- Two a year are needed, for the lock of a worn exoskeleton. The part holds what keeps two pawls up and what presses them down, and guides the hand release.
- Datum: x from the middle, y toward the bracket, z up; z = 0 is the springs' upper seat.
- Bracket: flat face at y = 10, M4 threads at (±17, z = 12).
- Magnets: Ø18 × 11, axes x = ±14, y = 0, M3 thread in the back, hung under 1.5 mm rubber washers. Pull up to 45 N each.
- Pawl springs: Ø6.4 inside, at x = ±28, y = 0; 12.5 to about 20 mm long, 18 N at most. They must not buckle or escape. Each presses on a pawl's armature, a 2 mm plate with a slot under the spring, 7 mm along x and 5.6 mm along y, and free room below.
- Release rod: Ø4, at x = y = 0, top at z = 7, must stop after rising 15 mm. A return spring, Ø5.8, surrounds it below z = 0.
- A 1.5 mm wire pulls the rod up through a Ø5 sheath, with about 185 N.
- Servos stand beyond x = ±38.

Pins, a guide, a socket and a flange in one small piece would take several milled parts. Printed in PA12 powder they come out together, without tooling.

- A plate 65 mm wide and 5 mm thick carries the magnets on M3 screws and leaves 5.5 mm to each servo.
- Ø5 pins, 26 mm long, run down through the pawl springs and past their longest working length, so a spring can neither buckle nor jump out.
- A Ø9 column guides the rod in a 4.3 mm bore. The bore's roof at z = 22 stops the rod after exactly 15 mm.
- Above a 2 mm roof, a socket of Ø5.3 × 7 mm seats the sheath. The sheath's 185 N shears a ring of π × 4.3 × 2 = 27 mm², about 7 MPa.
- A 4 mm flange, 50 × 18 mm, takes the two M4 screws, and a 4 mm rib ties the column to it.

The part in CadQuery (millimetres):

```python
"""Magnet holder. z up, y toward the bracket. It carries both magnets, a pin through each pawl's spring, and the release rod's guide with its sheath's socket"""

import cadquery as cq

CLEAR = {2.5: 2.9, 3: 3.4, 4: 4.5, 5: 5.5, 6: 6.6}
LEAD_IN = 0.4
SHEET = 3
WALL = 2
ROPE_D = 2
SIDES = (1, -1)  # shoulder drive on the right, elbow drive on the left
DRIVE_Y = 52
BRACKET_Z = 61
PAWL_AT = (18, 61)
PAWL_TAIL_T = 4
BRAKE_Z, HOLD_X, PAWL_SPRING_X = 74, 14, 28
ARMATURE_T = 2
HOLD_L = 11
HOLD_WASHER = (10, 1.5)
HOLDER_W, HOLDER_T, HOLDER_PIN, HOLDER_FLANGE, HOLDER_SCREW, HOLDER_COLUMN = 65, 5, (5, 26), (50, 4, 18), (17, 12), 9
RELEASE_D = 4
RELEASE_L = 39
RELEASE_Y = 99.5
RELEASE_STROKE = 15
SHEATH_SOCKET = (5.3, 7)


def block(x0, x1, y0, y1, z0, z1):
    return cq.Workplane("XY").box(x1 - x0, y1 - y0, z1 - z0, centered=False).translate((x0, y0, z0))


def posts(d, z0, z1, points=((0, 0),)):
    return cq.Workplane("XY", origin=(0, 0, z0)).pushPoints(points).circle(d / 2).extrude(z1 - z0)


TAIL_Y = DRIVE_Y + PAWL_AT[1] + PAWL_TAIL_T
HOLDER_Y = TAIL_Y + ARMATURE_T + HOLD_L + HOLD_WASHER[1]
HOLDER_BACK = BRAKE_Z - BRACKET_Z - SHEET
HOLDER_ROOF = RELEASE_Y + RELEASE_L + RELEASE_STROKE - HOLDER_Y
HOLDER_SEAT = HOLDER_ROOF + WALL

wide, thick, high = HOLDER_FLANGE
holder = (
    block(-HOLDER_W / 2, HOLDER_W / 2, -6, HOLDER_BACK, 0, HOLDER_T)
    .edges("|Z and <Y")
    .fillet(4)
    .union(posts(HOLDER_PIN[0], -HOLDER_PIN[1], 0, [(side * PAWL_SPRING_X, 0) for side in SIDES]))
    .faces("<Z")
    .edges()
    .chamfer(1)
    .union(block(-wide / 2, wide / 2, HOLDER_BACK - thick, HOLDER_BACK, 0, high))
    .union(block(-WALL, WALL, 0, HOLDER_BACK, 0, HOLDER_SEAT))
    .union(posts(HOLDER_COLUMN, 0, HOLDER_SEAT + SHEATH_SOCKET[1]))
    .cut(posts(RELEASE_D + 0.3, 0, HOLDER_ROOF))
    .cut(posts(ROPE_D, HOLDER_ROOF, HOLDER_SEAT))
    .cut(posts(SHEATH_SOCKET[0], HOLDER_SEAT, HOLDER_SEAT + SHEATH_SOCKET[1]))
    .faces(">Z")
    .edges(cq.selectors.RadiusNthSelector(0))
    .chamfer(LEAD_IN)
    .cut(posts(CLEAR[3], 0, HOLDER_T, [(side * HOLD_X, 0) for side in SIDES]))
)
screws = (
    cq.Workplane("XZ", origin=(0, HOLDER_BACK, 0))
    .pushPoints([(side * HOLDER_SCREW[0], HOLDER_SCREW[1]) for side in SIDES])
    .circle(CLEAR[4] / 2)
    .extrude(thick)
)

result = holder.cut(screws)
```
